This part locks the front arm of a folding quadcopter by hand, spread or folded. It runs on an M4 bolt that hangs down through a curved slot in the frame's lower plate. Heights are counted down from the plate's underside.

1. The plate is 2 mm thick, with a round seat of 10.1 mm at either end of the slot. The arm must be held there by shape as well as by friction.
2. The bolt reaches down to 11 mm. A nylon patch on its thread keeps the knob from shaking loose.
3. About 0.4 N m from bare or gloved fingers must hold the arm, and under four turns must free it.
4. Ahead of the bolt, the edge of a cover hangs about 10 mm down. It is some 40 mm from the bolt's axis with the arm spread, but only about 10 mm with it folded. Fingers have to reach past beneath it.
5. Users should find it at a glance.
6. Wet grass and rain.
7. 6,000 a year.

Holding by shape calls for a pilot: 10 mm in diameter and 1.8 mm high, it enters the 10.1 mm seat without passing through the 2 mm plate. A 0.4 mm chamfer leads it in. Three and a half turns at 0.7 mm pitch lower it 2.45 mm, clear of the plate.

The hub rubs on the plate at a mean radius of 6.1 mm, more than twice that of a common M4 nut. Pitch, thread friction and hub friction share the torque: with a coefficient of 0.15, 0.4 N m pulls roughly 0.4 / (0.00011 + 0.15 × 0.0020 + 0.15 × 0.0061) = 300 N, less what the nylon patch takes. Less the seat and the slot, the 14 mm hub bears on about 65 mm², so the plate sees under 5 MPa.

The grip is a knurled rim, 20 mm across and 5 mm high, at the bottom of an 18 mm body. Its upper edge is 13 mm down, below the cover's edge. Every feature is round about one axis, so the part is turned from aluminium 6061-T6 bar. Red anodising makes it easy to see and protects it from the wet. The M4 thread runs right through.

The model, in build123d:

```python
"""Red knob."""

from build123d import *

KNOB_D = 20
KNOB_RIM = 5  # knurled, and drawn plain
KNOB_EDGE = 0.5
KNOB_HUB_D = 14
RED_KNOB_H = 18
PILOT_D = 10
PILOT_H = 1.8
PILOT_LEAD = 0.4
ON_BASE = (Align.CENTER, Align.CENTER, Align.MIN)
UNDER_BASE = (Align.CENTER, Align.CENTER, Align.MAX)
height = RED_KNOB_H

with BuildPart() as part:
    with Locations((0, 0, -height)):
        Cylinder(KNOB_D / 2, KNOB_RIM, align=ON_BASE)
    chamfer(part.edges().filter_by(GeomType.CIRCLE), KNOB_EDGE)
    Cylinder(KNOB_HUB_D / 2, height - KNOB_RIM, align=UNDER_BASE)
    Cylinder(PILOT_D / 2, PILOT_H, align=ON_BASE)
    chamfer(part.edges().group_by(Axis.Z)[-1], PILOT_LEAD)
    Cylinder(2, 3 * height, mode=Mode.SUBTRACT)  # M4

result = part.part
```
